- One of four columns that join the two plates of a lamp cage and carry the push handles.
- Datum: the lower plate's top face. The upper plate's underside is 1,000 mm above it.
- A 6 mm thick foot is welded on at each end.
- The handle is fixed at heights 118 and 882 mm by M8 screws, put in from the cage's inside. Each passes through a welded sleeve, 14 mm across.
- Seven guard rings of 6 mm wire are welded to the outer side, from 22 mm up, every 140 mm.
- Room: the nearest lamp axes are about 38 mm away, with lamp caps 20 mm across.
- Loads from a 100 N push: bending of 20 N·m at the ends and 11 N·m at the handle fixings, twist of 13 N·m.
- UV-C, disinfectant.
- 600 a year.

I choose 304 tube, 25 mm across with a 2 mm wall: it welds to feet, sleeves and rings, needs no coating under UV-C, and leaves about 15 mm to the nearest lamp cap.

With 6 mm feet at both ends, the sawn length is 988 mm. The handle holes then lie 112 mm from either end, so the tube can be fitted either way up.

Each hole goes through both walls at 14.25 mm, to take the 14 mm sleeve. This is the weak section. Without counting the sleeve, its modulus is about 250 mm³, so 11 N·m gives about 45 MPa. The plain ends see 20 N·m over 770 mm³, or 26 MPa. The twist of 13 N·m comes on top. In the plain tube it adds only about 8 MPa of shear. At a hole it puts 650 N on each of the two strips that are left, 20 mm apart; over half the hole's length, 7.1 mm, that is 4.6 N·m on about 125 mm³, or 37 MPa. Together with the bending, the weak section sees about 82 MPa, still well below the steel's yield point of about 205 MPa.

The model, in FreeCAD:

```python
"""Upright. z = 0 is the tube's lower end, 6 mm above the lower plate's top face; the handle screws run along x."""

import FreeCAD as App
import Part
from FreeCAD import Vector

SKIN = 2
SHOULDER_TOP = 475
PLATE_T = 5
DRAIN_GAP = 3
DECK_TOP = SHOULDER_TOP - SKIN - DRAIN_GAP
HEAD_Z = 1475
TOP_Z = HEAD_Z - PLATE_T
CAGE_H = TOP_Z - DECK_TOP
TUBE_D = 25
UPRIGHT_WALL = 2
FOOT_T = 6
SLEEVE_HOLE = 14.25
HANDLE_Z = 970
HANDLE_H = 764

length = CAGE_H - 2 * FOOT_T
upright = Part.makeCylinder(TUBE_D / 2, length)
upright = upright.cut(Part.makeCylinder(TUBE_D / 2 - UPRIGHT_WALL, length))

handle_mid = HANDLE_Z - DECK_TOP - FOOT_T
for z in (handle_mid - HANDLE_H / 2, handle_mid + HANDLE_H / 2):
    hole = Part.makeCylinder(SLEEVE_HOLE / 2, 2 * TUBE_D, Vector(-TUBE_D, 0, z), Vector(1, 0, 0))
    upright = upright.cut(hole)

result = upright
Part.show(result)
```
